Fingers can't reach the power switch inside our toy quadcopter, so a slider has to work it from outside the tail. Volume is 200,000 a year.

Positions: x from the centreline, y aft from the aircraft's middle, z up from the circuit board's top.
- Switch knob: 1.3 mm wide, z 0.2 to 1.2, reaching from the switch's case at y 26.2 to y 28.2. It travels 1.5 mm along x, evenly about the centre, with its own detent.
- Tail wall: y 29.55 to 30.65, top at z 2.1. An open notch in it is 3.7 mm wide at its floor, z 0.05, and 3.9 at the top.
- Canopy: its rim passes over the wall at z 3.4, and its outside is at y 31.2.

A fingertip must find and move the slider. A push or knock toward the nose must end in the wall and never in the switch. It drops in from above before the canopy goes on.

The slider straddles the tail wall. A neck 1.8 mm wide passes through the notch, with a flange 6 mm wide on each side of the wall. At either end of the travel the flanges still overlap the notch by 0.3 mm, so it cannot be pushed in or pulled out.

A fork takes the knob with 0.04 mm of play a side, so little of the 1.5 mm stroke is lost. The inner flange stands 0.4 mm behind the knob's end. A knock closes the 0.2 mm at the wall first, and the switch feels nothing.

Outside, three ribs at 1.8 mm pitch reach y 32.5, which is 1.3 mm beyond the canopy, for the fingertip. The piece is 3 mm high and sits just under the canopy's rim, which keeps it down without a fastener.

All this is one outline pushed straight up. It moulds simply in polypropylene, parted at half height, and it slides easily on the wall.

The model, in build123d:

```python
"""Switch slider. Straddles the frame's tail wall, which takes the finger's push and any knock. A fork moves the switch's knob, the ribbed pad stands out behind the canopy,
and the canopy's rim keeps it down. Its underside is z = 0."""

from build123d import *

WALL = 0.8  # flanges, prongs of the fork, and ribs
BODY_REAR = 30.7
TAIL_WALL = 1.2
SWITCH_Y = 24.9
SWITCH_SIZE = (6.7, 2.6, 1.4)
KNOB_SIZE = (1.3, 2, 1)
SLIDER_H = 3
SLIDER_HALF = 3
SLIDER_NECK = 1.8
SLIDER_PLAY = 0.15
SLIDER_TIP_Y = 32.5
SLIDER_RIBS, SLIDER_RIB_PITCH = 3, 1.8


def both_sides(points):
    """An outline from its left half."""
    return points + [(-x, y) for x, y in reversed(points) if x]


slot, neck = KNOB_SIZE[0] / 2 + 0.04, SLIDER_NECK / 2
fork_y, inside, outside = SWITCH_Y + SWITCH_SIZE[1] / 2 + 0.4, BODY_REAR - TAIL_WALL + 0.05 - SLIDER_PLAY, BODY_REAR + SLIDER_PLAY
with BuildPart() as slider:
    with BuildSketch():
        Polygon(*both_sides([(slot, inside - WALL), (slot, fork_y), (slot + WALL, fork_y), (slot + WALL, inside - WALL), (SLIDER_HALF, inside - WALL), (SLIDER_HALF, inside), (neck, inside),
                             (neck, outside), (SLIDER_HALF, outside), (SLIDER_HALF, outside + WALL), (SLIDER_HALF - 0.8, outside + WALL + 0.3)]), align=None)
        with Locations((0, (outside + SLIDER_TIP_Y) / 2)):
            with GridLocations(SLIDER_RIB_PITCH, 0, SLIDER_RIBS, 1):
                SlotOverall(SLIDER_TIP_Y - outside, WALL, rotation=90)
    extrude(amount=SLIDER_H)

result = slider.part
```
